Frame of a right prosthetic hand; 500 a year. Datum: wrist plate's rear centre; X to the fingertips, Z out of the palm, mm.

- Wrist plate: face x 3.5; M3 screws at y/z ±5.5/−16.5, ±15/−8.8.
- Knuckle pivots: (98, −31, −5.5), (100, −10.5, −7), (97.5, 10.5, −7), (92.5, 31, −5.5); fanned −4, 0, 3, 7°, rolled −5, −1.5, 1.5, 5°. T-shaped feet, neck 9.6, wings 12.6, slide in from the palm, 9 to 13 behind each pivot, stopping 4 below it.
- Drives: 10.5 above each pivot; 9.045 sleeve, shoulder 19.3 behind, pushing forward with 540 N.
- Board: 52.5 × 47, face z −8.5, screws x 24 and 68.5, y ±20.5.
- Palm cover: screws x 44 and 64, y ±36.8, face z −4.
- Back cover: grips at x 58, y 0; M2 side screws at x 24.
- Leads cross at x 12 to 18.5.

Push: 500 N along X.

Four bores and four guides must each line up with a finger that is fanned and rolled its own way. I mill all of them in one piece of 7075; 500 a year would not repay a die, and casting would still leave the precise faces to machine.

The floor is 2.5 mm thick under the motors. Walls 3 mm thick run 7 mm down round the board, stiffen the floor and shelter the parts. At the floor's windows about 85 mm² remains, so 500 N gives 6 MPa direct.

Ahead of the motors stands a 6 mm bulkhead, faceted square to each finger, so each drive's shoulder seats flat. Its 9 mm bores grip the sleeves by 0.045 mm. The T guides run down from the palm side to a stop, with 0.05 mm of play on each side, and a 2 mm dimple in each takes a locking ball. A 5.5 mm post holds the back cover's middle, and two side lugs take its screws. The leads pass through one wide window behind the board.

The model, in FreeCAD:

```python
"""Right chassis."""

import math
import FreeCAD as App
import Part
from FreeCAD import Vector

# x, y, z, fan, roll
FINGERS = {"index": (98, -31, -5.5, -4, -5), "middle": (100, -10.5, -7, 0, -1.5),
           "ring": (97.5, 10.5, -7, 3, 1.5), "little": (92.5, 31, -5.5, 7, 5)}
LUG_HALF = 4.8
FOOT_REAR, FOOT_FRONT, FOOT_HALF, FOOT_STOP, GUIDE_PLAY, GUIDE_R, WING_R = -13, -9, 6.3, -4, 0.05, 3.05, 2.04  # T profile
BAR_FRONT = -6
NUT_FACE = -13.3
LOCK_BALL = (-11.9, -4.3)
DIMPLE_D = 2
DIMPLE_DEPTH = 0.8
DRIVE_Z = 10.5
SLEEVE_D = 9
SHOULDER_AT = -19.3
SEAM = -6
COVER_EDGE = ((81.3, -46), (84, -10), (72.2, 46))  # arc on which the covers meet the knuckle bar
PALM_SCREWS = ((44, -36.8), (44, 36.8), (64, -36.8), (64, 36.8))
SWITCH_X = 58
POST_D = 5.5
POST_TOP = -19
BACK_SCREW = (24, 37.3, -9.5)
BACK_LUG = (5, 34.2, -12)
BACK_TAPPED = (4.5, 5.5)
FLOOR_TOP, FLOOR_UNDER, BAR_TOP, BULKHEAD_TOP, BULKHEAD_HALF, BULKHEAD_R = -4, -6.5, -2.8, 12, 39.2, 10
TRAY_BACK, TRAY_IN, TRAY_OUT, FLANGE_END, KEEL_HALF, KEEL_BACK = -13.5, 24.5, 27.5, 10, 9.5, -20.5
BAR_SECTION = (86, -42.5, 42.5, -16.8, 14.3, (5.2, 3), SEAM)
LEAD_WINDOW = (12, 18.5, 17)
LEAD_WINDOW_R = 3.1
FLOOR_WINDOWS = ((29, 46), (62, 69))
LEAD_CHANNEL = (7.5, -9.5)  # opens that window toward the wrist, 15 x 7 under the motors, for the plugs: half width, floor
BOARD_X = (19, 71.5)
BOARD_Z = -8.5
BOARD_SCREWS = ((24, -20.5), (24, 20.5), (68.5, -20.5), (68.5, 20.5))
PLATE_T = 3.5
CHASSIS_SCREWS = ((-5.5, -16.5), (5.5, -16.5), (-15, -8.8), (15, -8.8))
X, Y, Z = Vector(1, 0, 0), Vector(0, 1, 0), Vector(0, 0, 1)
YZ = App.Placement(Vector(0, 0, 0), App.Rotation(Vector(1, 1, 1), 120))
TAP_DRILL = {2: 1.6}


def swung(point, angle, about=(0, 0)):
    c, s = math.cos(math.radians(angle)), math.sin(math.radians(angle))
    return about[0] + c * point[0] - s * point[1], about[1] + s * point[0] + c * point[1]


def outline(*corners):
    """A polygon through (x, y), or (x, y, r) where the corner is rounded."""
    points, ends = [Vector(c[0], c[1], 0) for c in corners], []
    for corner, a, p, b in zip(corners, points[-1:] + points, points, points[1:] + points[:1]):
        if len(corner) == 2:
            ends.append((p, None, p))
            continue
        r = corner[2]
        u, v = (a - p).normalize(), (b - p).normalize()
        half = u.getAngle(v) / 2
        back = r / math.tan(half)
        middle = p + (u + v).normalize() * (r / math.sin(half) - r)
        ends.append((p + u * back, middle, p + v * back))
    edges = []
    for (start, middle, end), following in zip(ends, ends[1:] + ends[:1]):
        if middle is not None:
            edges.append(Part.Arc(start, middle, end).toShape())
        edges.append(Part.LineSegment(end, following[0]).toShape())
    return Part.Face(Part.Wire(edges))


def prism(face, z0, z1, at=App.Placement()):
    """The face, drawn in XY, extruded from z0 to z1 in the frame `at`."""
    return face.translated(Z * z0).extrude(Z * (z1 - z0)).transformed(at.toMatrix())


def both_sides(*half):
    """Corners for y > 0, and their mirror image on the way back."""
    return (*half, *((c[0], -c[1], *c[2:]) for c in reversed(half)))


def oblong(x0, x1, y0, y1, *r):
    return outline((x0, y0, *r), (x1, y0, *r), (x1, y1, *r), (x0, y1, *r))


def hole(d, at, way, depth, point=False, sink=0):
    """A hole from `at` along `way`, with the drill's point and a 90 degree countersink if asked."""
    at = Vector(at)
    top = (sink - d) / 2 if sink else 0
    tool = Part.makeCylinder(d / 2, depth - top, at + way * top, way)
    if point:
        tool = tool.fuse(Part.makeCone(d / 2, 0, d / 2 / math.tan(math.radians(59)), at + way * depth, way))
    if sink:
        tool = tool.fuse(Part.makeCone(sink / 2, d / 2, top, at, way))
        tool = tool.fuse(Part.makeCylinder(sink / 2, 1, at - way, way))
    return tool


def spline(points, first, last):
    """The cubic spline through points at parameters 0, 1, 2..., with the given end derivatives."""
    n = len(points) - 1
    slopes = [first] + [Vector(0, 0, 0)] * (n - 1) + [last]
    for _ in range(60):
        for i in range(1, n):
            slopes[i] = ((points[i + 1] - points[i - 1]) * 3 - slopes[i - 1] - slopes[i + 1]) * 0.25
    handles = [q for p, s in zip(points, slopes) for q in (p - s * (1 / 3), p + s * (1 / 3))]
    poles = [points[0]] + handles[1:-1] + [points[-1]]
    curve = Part.BSplineCurve()
    curve.buildFromPolesMultsKnots(poles, [4] + [2] * (n - 1) + [4], [float(k) for k in range(n + 1)], False, 3)
    return curve.toShape()


def section(x, y0, y1, z0, z1, n, mid):
    """The outline across X at x: y0 to y1 wide at height mid, z0 to z1 high. n: 2 an ellipse, 3 full, 6 nearly square; (above, below)."""
    y, half, edges = (y0 + y1) / 2, (y1 - y0) / 2, []
    for high, power in zip((z1 - mid, z0 - mid), n):
        turns = [k * math.pi / 400 for k in range(401)]
        rise = [abs(math.sin(t)) ** (2 / power) if 0 < k < 400 else 0 for k, t in enumerate(turns)]
        fine = [Vector(x, y + half * math.copysign(abs(math.cos(t)) ** (2 / power), math.cos(t)), mid + high * r)
                for t, r in zip(turns, rise)]
        run = [0]
        for a, b in zip(fine, fine[1:]):
            run.append(run[-1] + (b - a).Length)
        points = [fine[0]]
        for k in range(1, 12):
            s = run[-1] * k / 12
            i = sum(r <= s for r in run) - 1
            points.append(fine[i] + (fine[i + 1] - fine[i]) * ((s - run[i]) / (run[i + 1] - run[i])))
        points.append(fine[-1])
        way = Z * math.copysign(run[-1] / 12, high)
        edges.append(spline(points, way, way * -1))
    return Part.Wire(Part.sortEdges(edges)[0])


def on_chassis(x, y, z, fan, roll):
    return App.Placement(Vector(x, y, z), App.Rotation(Z, fan) * App.Rotation(X, roll))


def cover_edge(reach):
    """Plan of what lies ahead of the covers' front edge, as far as x = reach."""
    a, b, c = [Vector(x, y, 0) for x, y in COVER_EDGE]
    rest = Part.makePolygon([c, Vector(reach, c.y, 0), Vector(reach, a.y, 0), a])
    return Part.Face(Part.Wire([Part.Arc(a, b, c).toShape()] + rest.Edges))


def facets(x):
    """Corners of a wall that stands square to each finger, x from its pivot."""
    spans = ((-17, 7.2), (-7.2, 7.2), (-7.2, 7.2), (-7.2, 17))
    corners = [swung((x, y), f[3], f[:2]) for f, span in zip(FINGERS.values(), spans) for y in span]
    return [corners[0], *((*c, 3.2) for c in corners[1:-1]), corners[-1]]


def bulkhead_plan():
    return outline(*facets(NUT_FACE), *reversed(facets(SHOULDER_AT)))


def guide_neck():
    return oblong(FOOT_REAR - GUIDE_PLAY, 5, -LUG_HALF - GUIDE_PLAY, LUG_HALF + GUIDE_PLAY, GUIDE_R)


def guide_wings():
    return oblong(FOOT_REAR - GUIDE_PLAY, FOOT_FRONT + GUIDE_PLAY, -FOOT_HALF - 1.9, FOOT_HALF + 1.9, WING_R)


def lead_window():
    rear, front, half = LEAD_WINDOW
    return oblong(rear, front, -half, half, LEAD_WINDOW_R)


def lead_channel():
    half, floor = LEAD_CHANNEL
    return oblong(-half, half, floor, 5, 2.1)


(a, _), _, (b, _), _ = PALM_SCREWS

bar = Part.Face(section(*BAR_SECTION)).translated(X * -20).extrude(X * 40)
bar = bar.common(prism(outline(*facets(BAR_FRONT), (60, 48), (60, -48)), BAR_TOP - 20, BAR_TOP))
bar = bar.common(prism(cover_edge(110), BAR_TOP - 20, BAR_TOP))

bulkhead = prism(outline((-BULKHEAD_HALF, FLOOR_UNDER), (BULKHEAD_HALF, FLOOR_UNDER),
                         (BULKHEAD_HALF, BULKHEAD_TOP, BULKHEAD_R), (-BULKHEAD_HALF, BULKHEAD_TOP, BULKHEAD_R)), 65, 95, YZ)
bulkhead = bulkhead.common(prism(bulkhead_plan(), -20, 20))

floor = both_sides((PLATE_T, 20), (FLANGE_END + 2, 22), (22, TRAY_OUT + 1, 6), (a - 6, TRAY_OUT + 1.5, 5), (a - 3, 38.9, 2.5), (a + 3, 38.9, 2.5), (a + 5, TRAY_OUT + 1.5, 3.5),
                   (b - 6, TRAY_OUT + 1.5, 3.5), (b - 4, BULKHEAD_HALF, 3), (88, BULKHEAD_HALF))
chassis = prism(outline(*floor), FLOOR_UNDER, FLOOR_TOP)
tray = both_sides((PLATE_T, 19.5), (FLANGE_END + 2, 21.5), (22, TRAY_OUT, 6), (71, TRAY_OUT, 8), (88, TRAY_OUT + 7))
chassis = chassis.fuse(prism(outline(*tray), TRAY_BACK, FLOOR_UNDER))
(x, _, z), (wide, reach, low), root = BACK_SCREW, BACK_LUG, TRAY_OUT + 1.7
lugs = both_sides((x - 9, TRAY_OUT - 5), (x - wide / 2, root, 3.2), (x - wide / 2, reach), (x + wide / 2, reach), (x + wide / 2, root, 3.2), (x + 12, TRAY_OUT - 1))
chassis = chassis.fuse(prism(outline(*lugs), low, FLOOR_TOP)).removeSplitter()
chassis = chassis.cut(prism(outline(*facets(NUT_FACE), (110, 48), (110, -48)), -30, 30))
well = both_sides((FLANGE_END + 1, 17.5, 3.2), (21.5, TRAY_IN, 6), (BOARD_X[1] + 2, TRAY_IN, 3.2))
chassis = chassis.cut(prism(outline(*well), BOARD_Z - 20, BOARD_Z))
(rear, y), (front, _) = BOARD_SCREWS[1::2]
ledges = both_sides((FLANGE_END + 1, y - 3, 3.2), (rear + 3.5, y - 3, 2.5), (rear + 3.5, TRAY_IN, 3.2), (front - 3.5, TRAY_IN, 3.2), (front - 3.5, y - 3, 2.5), (BOARD_X[1] + 2, y - 3, 3.2))
chassis = chassis.cut(prism(outline(*ledges), BOARD_Z, FLOOR_UNDER))
keel = Part.makeBox(FLANGE_END + 1 - PLATE_T, 2 * KEEL_HALF, TRAY_BACK - KEEL_BACK, Vector(PLATE_T, -KEEL_HALF, KEEL_BACK))
post = Part.makeCylinder(POST_D / 2, FLOOR_UNDER - POST_TOP, Vector(SWITCH_X, 0, POST_TOP))
for piece in (keel, post, bulkhead, bar):
    chassis = chassis.fuse(piece)
chassis = chassis.removeSplitter()

chassis = chassis.cut(prism(lead_window(), -20, 20))
chassis = chassis.cut(prism(lead_channel(), LEAD_WINDOW[0] - 13, LEAD_WINDOW[0] + 2, YZ))
thread, drilled = BACK_TAPPED
for way in (1, -1):
    chassis = chassis.cut(hole(TAP_DRILL[2], (x, way * reach, z), Y * -way, drilled, point=True))
    chassis = chassis.cut(hole(2, (x, way * reach, z), Y * -way, thread))
for x0, x1 in FLOOR_WINDOWS:
    for way in (1, -1):
        window = oblong(x0, x1, *sorted((way * 3, way * (23.5 if x1 < SWITCH_X else 15))), 3.1)
        chassis = chassis.cut(prism(window, -20, 20))
for finger in FINGERS.values():
    at = on_chassis(*finger)
    ahead = at.Rotation.multVec(X)
    chassis = chassis.cut(prism(guide_neck(), -20, 20, at))
    chassis = chassis.cut(prism(guide_wings(), FOOT_STOP, FOOT_STOP + 25, at))
    chassis = chassis.cut(hole(SLEEVE_D, at.multVec(Vector(SHOULDER_AT, 0, DRIVE_Z)), ahead, NUT_FACE - SHOULDER_AT + 0.2, sink=SLEEVE_D + 0.6))
    chassis = chassis.cut(hole(DIMPLE_D, at.multVec(Vector(FOOT_REAR - GUIDE_PLAY, 0, LOCK_BALL[1])), ahead * -1, DIMPLE_DEPTH, point=True))
for y, z in CHASSIS_SCREWS:
    chassis = chassis.cut(hole(3, (PLATE_T, y, z), X, FLANGE_END + 2 - PLATE_T))
for x, y in BOARD_SCREWS:
    chassis = chassis.cut(hole(2, (x, y, BOARD_Z), Z, FLOOR_TOP - BOARD_Z))
for x, y in PALM_SCREWS:
    chassis = chassis.cut(hole(2.4, (x, y, FLOOR_UNDER), Z, FLOOR_TOP - FLOOR_UNDER))

result = chassis.removeSplitter()
Part.show(result)
```
